Grease from a ball screw and two rails must not fall on the blood cards below. The screw runs inside an aluminium channel that is open underneath, 984 mm long and 124 mm wide inside. The rails' outer faces are 99 apart, and the guide blocks that run on them measure 118 across. Close that opening, but let the carriage pass.

The carriage reaches down through the opening with two legs whose inner faces are 104 apart. Above the channel's lower edge it leaves 1.5 mm free; below that edge a crosspiece between the legs leaves 6 mm. The end plates are flush with the lower edge, 18 thick at the motor's end and 17 at the other. Each has two M3 threads in its underside, 51 apart, at half its thickness. Against the outer face of the one at the motor's end lies the motor's plate, which reaches 7 below the lower edge. The carriage travels 842 mm at 250 mm/s and must never rub. 40 a year.

A fixed strip between the carriage's legs covers the screw and the rails from below with nothing that moves or wears. It is 304 stainless, 0.5 thick, 102 wide and 1,017 long, cut by laser. It leaves 1 mm to each leg.

It doesn't close the whole opening: 11 mm stays open on each side, where the legs run. What drips from the screw and the rails lands on the strip, which reaches 1.5 mm past the rails on each side. Grease that the screw flings against the walls, or that the blocks squeeze out beyond the strip, can still fall on the cards. So the module is greased with the racks out, run over its whole travel, and its walls and blocks are wiped before the cards go back.

Sag decides how it is held. The strip weighs 0.004 N/mm, so over 1,000 mm it hangs by 0.004 x 1,000² / (8 x pull). A pull of 100 N gives 5 mm, which nearly fills the 5.5 under it. With 200 N it hangs 2.5 mm, at a stress of only 200 / 51 = 4 N/mm².

So the strip is stretched. Its far end has two round holes for the M3 screws. At the motor's end the holes are slots with 2 mm of travel along the strip, so a fitter can pull it taut before tightening.

The pull also sets its length. A strip that ends flush with the end plate's outer face stands out when it is pulled, by at least the 0.2 mm of play in its round holes, and by 1 + 0.2 = 1.2 mm at the slots' end. There it holds the motor's plate off its seat. So the strip ends 2 mm short of that face, and even at the slots' end it stays 0.8 mm clear of the motor's plate.

Cold slackens it. Over 1,000 mm the aluminium channel shrinks 0.006 mm per degree more than the strip. To hang 5.5 mm instead of 2.5, the strip needs 8 x (5.5² - 2.5²) / (3 x 1,000) = 0.064 mm more length against the channel, and 0.011 mm for the stretch that it gives back as its pull falls to 91 N. So about 12 degrees below the temperature at which it was fitted, it rubs. It is fitted at room temperature, and after a journey the machine warms up and the sag is measured before the carriage runs.

CAD program (FreeCAD, mm):

```python
"""X band: the strip under the channel.

The origin is on the screw's axis, at the channel's end by the motor. z points out of that end and y up, so the channel's lower edge is at y = -24.
"""

import FreeCAD as App
import Part
from FreeCAD import Vector

Y = Vector(0, 1, 0)
BOTH = (-1, 1)

CLEARANCE = {2.5: 2.9, 3: 3.4, 4: 4.5, 5: 5.5, 6: 6.6, 8: 9, 10: 10.5}
X_LENGTH = 984
BOTTOM = -24
FAR_PLATE = 17
BAND = 102  # width of the cover under the screw and the rails
BAND_T = 0.5
BAND_SHORT = 2  # from the band's end to the motor's plate, toward which it moves when it is pulled taut
FIXED_BEARING = (10, 26, 8)
BEARING_LIP = 1.5
SHIM = 0.5
BEARING_PLATE_T = BEARING_LIP + 2 * FIXED_BEARING[2] + SHIM


def band_screws():
    """Two at each end of the X band, those at the motor's end first."""
    ends = (BEARING_PLATE_T / 2, -X_LENGTH - FAR_PLATE / 2)
    return [Vector(s * BAND / 4, BOTTOM - BAND_T, z) for z in ends for s in BOTH]


def slot(center, length, d):
    """A slot along z through the band; length is between the centres of its ends."""
    r, h = d / 2, length / 2
    a = center + Vector(-r, 0, h)
    b = center + Vector(r, 0, h)
    c = center + Vector(r, 0, -h)
    e = center + Vector(-r, 0, -h)
    wire = Part.Wire([
        Part.Arc(a, center + Vector(0, 0, h + r), b).toShape(),
        Part.LineSegment(b, c).toShape(),
        Part.Arc(c, center + Vector(0, 0, -h - r), e).toShape(),
        Part.LineSegment(e, a).toShape(),
    ])
    return Part.Face(wire).extrude(Y * BAND_T)


def band_slots():
    """At the motor's end, where the band is pulled taut."""
    return [slot(p, 2, CLEARANCE[3]) for p in band_screws()[:2]]


def make_x_band():
    z0, z1 = -X_LENGTH - FAR_PLATE, BEARING_PLATE_T - BAND_SHORT
    band = Part.makeBox(BAND, BAND_T, z1 - z0, Vector(-BAND / 2, BOTTOM - BAND_T, z0))
    holes = [Part.makeCylinder(CLEARANCE[3] / 2, BAND_T, p, Y) for p in band_screws()[2:]]
    return band.cut(holes + band_slots())


result = make_x_band()
Part.show(result)
```
